A robot's shin consists of two parallel plates, and the knee drive stands on a bridge between their upper ends. Design that bridge.

Datum: the dowel's axis at the drive's foot face, midway between the plates; x forward, y across the leg, z up.
- The drive's foot covers x = ±30, y = −14 to 10. It has M6 threads, 14 deep, at x = ±24, y = 0, and a 5 mm dowel at x = 0, y = 0 that stands out by 5.
- The plates' inner faces are at y = ±39. Each is 54 wide and has holes for M5 screws at x = ±15, z = −6.5.
- The knee's axis is at z = 40; the drive gives up to 64 N m about it.
- The drive's screws must be reachable from below.
- Ten a year.

The bridge has to join a wide foot to two narrower plates, so it is a cross, milled from a 6061-T6 block 13 mm thick.

One bar is 62 × 30 and lies under the drive's foot. Clearance holes at ±24 take M6 screws from below, which leaves 12 mm of a 25 mm screw in the drive. A reamed hole, 6 deep, takes the dowel.

The other bar is 78 long and fills the space between the plates. It is 44 wide, so its ends stay inside the 54 mm plates. Each end has two M5 threads at half the thickness, 12 deep. Even if one plate takes all of the 64 N m, its screws, 30 apart, carry 64 / 0.03 = 2.1 kN each. The inner corners have a 7 mm radius, which an ordinary cutter leaves.

The part in CadQuery (millimetres):

```python
"""Knee block. Spans the shin's plates and carries the knee drive."""

import cadquery as cq

SLIP = 0.03  # off a pilot or a pin that is pushed in by hand
EDGE = 0.4  # lead-in and edge break on turned pieces
PITCH = {2: 0.4, 2.5: 0.45, 3: 0.5, 4: 0.7, 5: 0.8, 6: 1.0, 8: 1.25}
CLEARANCE = {2: 2.4, 2.5: 2.9, 3: 3.4, 4: 4.5, 5: 5.5, 6: 6.6, 8: 8.4}
BLOCK_T, BLOCK_HALF, BLOCK_SCREW = 13, 31, 15  # under the feet of the drives
DRIVE_LONG = 78
DRIVE_FOOT_SCREW = 24
DOWEL_D = 5


def reamed(plane, origin, d, depth):
    """A reamed hole with a lead-in, down the plane's y."""
    r, sink, core = d / 2, round(d + 2 * EDGE, 1) / 2, round(d - 0.2, 1)
    deep = depth + 1
    points = [(0, 0.5), (sink, 0.5), (sink, 0), (r, r - sink), (r, -depth), (core / 2, -depth), (core / 2, -deep), (0, -deep - 0.3 * core)]
    return cq.Workplane(plane, origin=origin).polyline(points).close().revolve(360, (0, 0, 0), (0, 1, 0))


def tapped(plane, origin, d, depth):
    """A tapped hole with the drill's point at its end, down the plane's y."""
    r, core = d / 2, round(d - PITCH[d], 2)
    deep = depth + 2.5 * PITCH[d]
    points = [(0, 0.5), (r, 0.5), (r, -depth), (core / 2, -depth), (core / 2, -deep), (0, -deep - 0.3 * core)]
    return cq.Workplane(plane, origin=origin).polyline(points).close().revolve(360, (0, 0, 0), (0, 1, 0))


block = (
    cq.Workplane("XY")
    .rect(2 * BLOCK_HALF, 30)
    .extrude(-BLOCK_T)
    .union(cq.Workplane("XY").rect(2 * BLOCK_SCREW + 14, DRIVE_LONG).extrude(-BLOCK_T))
    .edges("|Z")
    .edges(cq.selectors.BoxSelector((-BLOCK_SCREW - 8, -20, -BLOCK_T), (BLOCK_SCREW + 8, 20, 0)))
    .fillet(7)
    .faces(">Z")
    .workplane(origin=(0, 0, 0))
    .pushPoints([(-DRIVE_FOOT_SCREW, 0), (DRIVE_FOOT_SCREW, 0)])
    .hole(CLEARANCE[6])
    .cut(reamed("XZ", (0, 0, 0), DOWEL_D + SLIP, 6))
)

for x in (-BLOCK_SCREW, BLOCK_SCREW):
    tap = tapped("XY", (x, DRIVE_LONG / 2, -BLOCK_T / 2), 5, 12)
    block = block.cut(tap).cut(tap.mirror("XZ"))

result = block
```
